A small motor's housing is open at the rear. The part wanted closes it and carries the shaft's rear bearing. Distances run from the joint face.

- The housing has an 82 mm bore and a lobed outline about 88 mm across.
- Four M4 x 60 screws, heads 8 mm across and 3.1 high, stand at (23, 38.3) mm from the axis, seen from inside the motor, and every 90 degrees. Their threads begin 49.2 mm inside the housing and need 7 mm of engagement.
- The bearing is 22 mm across and 7 wide, from 4.95 inside to 2.05 behind the joint. It must slide.
- Behind it lie spring washers, 1.2 mm high, and a 0.5 mm shim.
- Connectors inside stay outside a 40 mm circle.
- The bearing pushes 129 N sideways, the washers 135 N rearwards.
- Nothing may stand more than 10 mm behind the joint, screw heads included.
- 20,000 a year.

The bearing's position against the housing matters most, so joint face, pilot and bearing pocket are turned in one chucking. The rest stays as die-cast in A380 and painted, screw holes included.

The pilot is 81.96 mm across and 2.5 long, which leaves 0.04 mm of play in the bore. The pocket is 22.02 mm, so the outer ring can slide under its washers. Its floor lies 3.75 mm behind the joint: 2.05 for the bearing, 1.2 for the washers and 0.5 for the shim.

The pocket needs more depth than a thin cover has, so a hub 29 mm across reaches 5.5 mm into the motor, inside the connectors' circle. Eight ribs tie it to the rim. The cover is 7 mm thick behind the joint, with a 3 mm wall. The screw seats are sunk 3.2 mm, so the 3.1 mm heads stay below the rear face, and 60 mm screws get their 7 mm of thread.

The model, in CadQuery:

```python
"""Rear cover."""

import math
import cadquery as cq

FRAME = 90
HOUSING_L = 65
LOBE_W = 57.5
LOBE_FLANK = 10
LOBE_R = 5
NOTCH_R = 5
OUTER_DRAFT = 0.7
SHORT_DRAFT = 3
STOCK = 0.5  # on the turned faces of the castings
BORE_STOCK = 0.25  # at the mouth of a cored bore
WALL = 3
CAST_R = 0.8
LEAD_IN = 0.5
RIB_T = 2.5
M4_CLEAR = 4.5
COVER_SCREW_AT = (23, 38.3)  # one in each lobe
COVER_L = 7
COVER_R, COVER_DRAFT = 1.5, 1.5
COVER_SEAT_W, COVER_SEAT_DEPTH = 8.8, 3.2
COVER_PILOT_L, PILOT_PLAY = 2.5, 0.04
COVER_HUB_D, COVER_HUB_H = 29, 5.5  # its height from the joint face
COVER_RIBS, COVER_ROOM_D, COVER_RELIEF_D = 8, 77, 16
REAR_BEARING = (8, 22, 7, 12.5, 13.1)
BEARING_PLAY = 0.01
STATOR_D = 82


def tan(degrees):
    return math.tan(math.radians(degrees))


COVER_POCKET = COVER_L - WALL - BORE_STOCK  # the bearing pocket's floor, behind the joint face


def turned(*corners):
    """A solid of revolution about z through (r, z) corners; a third value rounds its corner."""
    points = [corner[:2] for corner in corners]
    section = cq.Sketch().polygon(points + points[:1])
    for r, z, radius in (corner for corner in corners if len(corner) == 3):
        section = section.vertices(cq.selectors.NearestToPointSelector((r, z, 0))).fillet(radius).reset()
    return cq.Workplane("XZ").placeSketch(section).revolve(360, (0, 0, 0), (0, 1, 0))


def lobed_outline(inset=0):
    """The body's section: four flat lobes, with a notch for each mounting bolt."""
    a, h = FRAME / 2, LOBE_W / 2
    n = (h + a * tan(LOBE_FLANK)) / (1 + tan(LOBE_FLANK))  # where two flanks meet
    points = [(a, -h), (a, h), (n, n), (h, a), (-h, a), (-n, n),
              (-a, h), (-a, -h), (-n, -n), (-h, -a), (h, -a), (n, -n)]
    outline = cq.Wire.makePolygon([cq.Vector(x, y, 0) for x, y in points], close=True)
    outline = outline.fillet2D(NOTCH_R, [v for v in outline.Vertices() if abs(abs(v.X) - abs(v.Y)) < 0.01])
    outline = outline.fillet2D(LOBE_R, [v for v in outline.Vertices() if max(abs(v.X), abs(v.Y)) > FRAME / 2 - 0.01])
    if inset:
        outline = outline.offset2D(-inset)[0]
    return outline


def cover_casting():
    """The rear cover as cast; z = 0 is its joint face."""
    outline, floor = lobed_outline((HOUSING_L + STOCK) * tan(OUTER_DRAFT)), WALL - COVER_L
    room, pilot, hub, pocket = COVER_ROOM_D / 2, STATOR_D / 2 + STOCK, COVER_HUB_D / 2, REAR_BEARING[1] / 2 - BORE_STOCK
    hollow = turned((0, floor), (COVER_RELIEF_D / 2 - STOCK, floor), (COVER_RELIEF_D / 2, STOCK - COVER_POCKET), (pocket - STOCK, STOCK - COVER_POCKET, CAST_R), (pocket, COVER_HUB_H),
                    (hub, COVER_HUB_H), (hub + STOCK, floor, 2 * CAST_R), (room - STOCK, floor, 2 * CAST_R), (room, COVER_PILOT_L), (room, COVER_L), (0, COVER_L))
    ring = turned((0, 0), (pilot + BORE_STOCK, 0), (pilot - BORE_STOCK, COVER_PILOT_L), (0, COVER_PILOT_L))
    screw_hole = turned((0, STOCK), (M4_CLEAR / 2 + STOCK / 2, STOCK), (M4_CLEAR / 2, COVER_SEAT_DEPTH - COVER_L), (0, COVER_SEAT_DEPTH - COVER_L))
    screw_hole = screw_hole.translate((*COVER_SCREW_AT, 0))

    root = RIB_T / 2 - floor * tan(SHORT_DRAFT)
    rib = (
        cq.Workplane("YZ", origin=(hub - WALL / 2, 0, 0))
        .polyline([(-RIB_T / 2, -STOCK), (-root, floor - STOCK), (root, floor - STOCK), (RIB_T / 2, -STOCK)])
        .close()
        .extrude(room - hub + WALL)
    )
    seat_x, seat_y = (at + COVER_SEAT_W / 2 for at in COVER_SCREW_AT)
    seat = (
        cq.Workplane("XY", origin=(seat_x, seat_y, COVER_SEAT_DEPTH - COVER_L))
        .placeSketch(cq.Sketch().rect(2 * COVER_SEAT_W, 2 * COVER_SEAT_W).vertices().fillet(COVER_SEAT_W / 2))
        .extrude(-COVER_SEAT_DEPTH, taper=-SHORT_DRAFT)
    )

    def joins_rib(edge):
        """Whether the edge lies between a rib and the floor, the hub or the outer wall."""
        c = edge.Center()
        r, pitch = math.hypot(c.x, c.y), 2 * math.pi / COVER_RIBS
        aside = r * math.sin(math.atan2(c.y, c.x) % pitch - pitch / 2)
        rib_top = edge.geomType() == "LINE" and c.z > -STOCK - 0.01
        return hub < r < room and floor - 0.01 < c.z < 0 and abs(aside) < RIB_T and not rib_top

    casting = (
        cq.Workplane("XY")
        .add(outline)
        .toPending()
        .extrude(-(COVER_L + STOCK), taper=COVER_DRAFT)
        .translate((0, 0, STOCK))
        .faces("<Z")
        .edges()
        .fillet(COVER_R)
        .union(ring)
        .union(cq.Workplane("XY").circle(hub + WALL).extrude(COVER_HUB_H))
        .cut(hollow)
    )
    for i in range(COVER_RIBS):
        casting = casting.union(rib.rotate((0, 0, 0), (0, 0, 1), (i + 0.5) * 360 / COVER_RIBS))
    casting = casting.edges().filter(joins_rib).fillet(CAST_R)
    for angle in (0, 90, 180, 270):
        casting = casting.cut(seat.rotate((0, 0, 0), (0, 0, 1), angle))
        casting = casting.cut(screw_hole.rotate((0, 0, 0), (0, 0, 1), angle))
    return casting


pilot, pocket = (STATOR_D - PILOT_PLAY) / 2, REAR_BEARING[1] / 2 + BEARING_PLAY
joint = turned((pilot, 0), (FRAME, 0), (FRAME, COVER_PILOT_L), (pilot - LEAD_IN, COVER_PILOT_L), (pilot, COVER_PILOT_L - LEAD_IN))
bearing_pocket = turned((0, -COVER_POCKET), (pocket, -COVER_POCKET), (pocket, COVER_HUB_H - LEAD_IN), (pocket + LEAD_IN, COVER_HUB_H), (0, COVER_HUB_H))

result = cover_casting().cut(joint).cut(bearing_pocket)
```
